The inner end of each low-voltage foil winding in a transformer needs a conductor to the neutral bus, 360 a year, for 2309 A continuously and 40 kA for 2 s in hot oil. With the limb's axis and the winding's foot as datums, it stands between a cylinder of 151 mm radius and the foil's bore of 170.7 mm radius, meets the aluminium foil's end from 28 to 828 mm up, and joins the bus, whose near face is 261 mm out and spans heights of 940 to 1020 mm. On the way out it passes above another conductor whose top is at 916 mm and below a beam flange at 987 mm that reaches 232 mm out; a fault pushes it upward with an estimated 8 kN, which a 70 mm wide brace takes to the flange.

The conductor has to rise inside the coil, step out under the beam and rise again to the bus. One flat bar, bent twice, does this without a joint. It is aluminium 1350, so it welds directly to the foil.

The section is 100 × 12 mm. Its outer corners lie at a radius of 170.5 mm, so it just fits inside the foil's bore. It carries 2309 / 1200 = 1.9 A/mm², and 40 kA for 2 s warms it by about 31 K.

The level run lies at 946 to 958 mm, with 30 mm to the conductor below and 29 mm to the flange above. The riser stands 98 mm further out than the leg in the coil, 17 mm clear of the flange's edge, and ends level with the top of the bus.

The bends have an inside radius of 24 mm, twice the thickness. Between them 38 mm stays flat for the brace, which bears with 8,000 / (38 × 70) = 3 MPa.

The model, in OpenSCAD:

```openscad
// Start bar. The origin lies on its inner face at the winding's foot, 151 mm from the limb's axis; -x points outward, z up.
// COIL_Z, WINDING_Z, BUS_Z, BUS_TOP and the 1304 in START_BAR are heights above the underside of the transformer's feet, 358 mm below the winding's foot.

$fn = 96;

COIL_Z = 318;
BLOCK = [148, 40, 40];  // end blocks
WINDING_Z = COIL_Z + BLOCK[2];
CYLINDER_R = [148, 151];
BAR_W = 100;
BAR_T = 12;
BAR_BEND = 24;
START_BAR = [CYLINDER_R[1], 1304, 249];
BUS_W = 80;
BUS_Z = 1298;
BUS_TOP = BUS_Z + BUS_W;

near = START_BAR[0];
under = START_BAR[1];
far = START_BAR[2];

step = near - far;
knee = under - WINDING_Z;
high = BUS_TOP - WINDING_Z;

// centres of the two bends
outer_r = BAR_BEND + BAR_T;
lower = [-outer_r, knee - BAR_BEND];
upper = [step + BAR_BEND, knee + outer_r];

function arc(centre, r, from, to, n = $fn / 4) =
    [for (i = [0 : n]) let (a = from + (to - from) * i / n) centre + r * [cos(a), sin(a)]];

module profile() {
    polygon(concat(
        [[0, 0]],
        arc(lower, outer_r, 0, 90),
        arc(upper, BAR_BEND, 270, 180),
        [[step, high], [step - BAR_T, high]],
        arc(upper, outer_r, 180, 270),
        arc(lower, BAR_BEND, 90, 0),
        [[-BAR_T, 0]]
    ));
}

rotate([90, 0, 0])
    linear_extrude(height = BAR_W, center = true)
        profile();
```
